A flat motor controller needs a floor and one long side wall. Datum: the underside, z = 0, with x along the length and both axes through the middle.

- Circuit board: 128 x 86 mm, its middle at y = 1, underside at z = 6; M3 standoffs, 4.2 mm at the foot, at x = ±58, y = -37 and 38.
- Its power stage gives off heat at (44, -8), over 20 x 46 mm, through a soft pad.
- Connectors face +y and -x; these sides stay free.
- Steel cover, 1 mm thick: it stands on tabs 31 mm wide with M2 screws at (±71, 0), and an 86 mm wide lip lies over the wall's top edge, upper face at z = 24.5.
- Mounting: M4 screws, with the box flat or on its long wall. Customers drill the panels, not always exactly.
- The base is part of the earth path.
- Room: 170 x 110 x 28 mm.
- Make 1,500 a year.

Floor and wall form a plain L, so it is an extruded angle, sawn to 150 mm and then slotted and drilled. Aluminium 6063 spreads the power stage's heat into the panel, which a steel sheet would do less well.

The angle is 92 mm wide, 24.5 mm high and 2 mm thick. The wall stands 2 mm clear of the board's edge. Its top is lowered by 1 mm over 87 mm, so the cover's lip lies level with the rest.

For mounting there are open slots at both ends, 4.5 mm wide and 7.5 mm deep: four in the floor and two in the wall. Open ends take up a panel's drilling error along the box, and the same part serves both positions.

The standoffs press into four 4.2 mm holes. The cover's M2 screws get only 2 mm of thread, one diameter, which suits a cover that carries nothing. Powder coating leaves the threads and earth points bare.

The part in CadQuery (millimetres):

```python
"""Controller base."""

import cadquery as cq

BOX_L, BOX_W, BOX_H, BASE_T, BASE_R, HEEL_R, EAR_R = 150, 92, 24.5, 2, 0.5, 1.5, 1
EAR_SLOT = 4.5
EAR_SLOT_L = 7.5
EAR_SLOT_SPAN = 53
SIDE_SLOT_Z = 13
LID_T = 1
LID_GAP = 0.5
LID_LIP = 86
LID_SCREW_X = 71
LID_SCREW = 2
PCB_HOLES = [(x, y) for x in (-58, 58) for y in (-37, 38)]
STANDOFF_HOLE = 4.2

base = (
    cq.Workplane("YZ")
    .polyline([
        (-BOX_W / 2, 0),
        (BOX_W / 2, 0),
        (BOX_W / 2, BASE_T),
        (BASE_T - BOX_W / 2, BASE_T),
        (BASE_T - BOX_W / 2, BOX_H),
        (-BOX_W / 2, BOX_H),
    ])
    .close()
    .extrude(BOX_L / 2, both=True)
)
for corner, r in (((0, -BOX_W / 2, 0), HEEL_R), ((0, BASE_T - BOX_W / 2, BASE_T), BASE_R)):
    base = base.edges(cq.selectors.NearestToPointSelector(corner)).fillet(r)

floor_cuts = (
    cq.Workplane("XY")
    .rarray(BOX_L, EAR_SLOT_SPAN, 2, 2)
    .slot2D(2 * EAR_SLOT_L, EAR_SLOT)
    .pushPoints([(-LID_SCREW_X, 0), (LID_SCREW_X, 0)])
    .circle(LID_SCREW / 2)
    .pushPoints(PCB_HOLES)
    .circle(STANDOFF_HOLE / 2)
    .extrude(BASE_T)
)
wall_cuts = (
    cq.Workplane("XZ", origin=(0, -BOX_W / 2, 0))
    .pushPoints([(-BOX_L / 2, SIDE_SLOT_Z), (BOX_L / 2, SIDE_SLOT_Z)])
    .slot2D(2 * EAR_SLOT_L, EAR_SLOT)
    .pushPoints([(0, BOX_H)])
    .rect(LID_LIP + 2 * LID_GAP, 2 * LID_T)
    .extrude(-BASE_T)
)
base = base.cut(floor_cuts).cut(wall_cuts)

result = (
    base.edges("<X or >X")
    .filter(lambda e: abs(e.Length() - BASE_T) < 1e-4)
    .fillet(EAR_R)
)
```
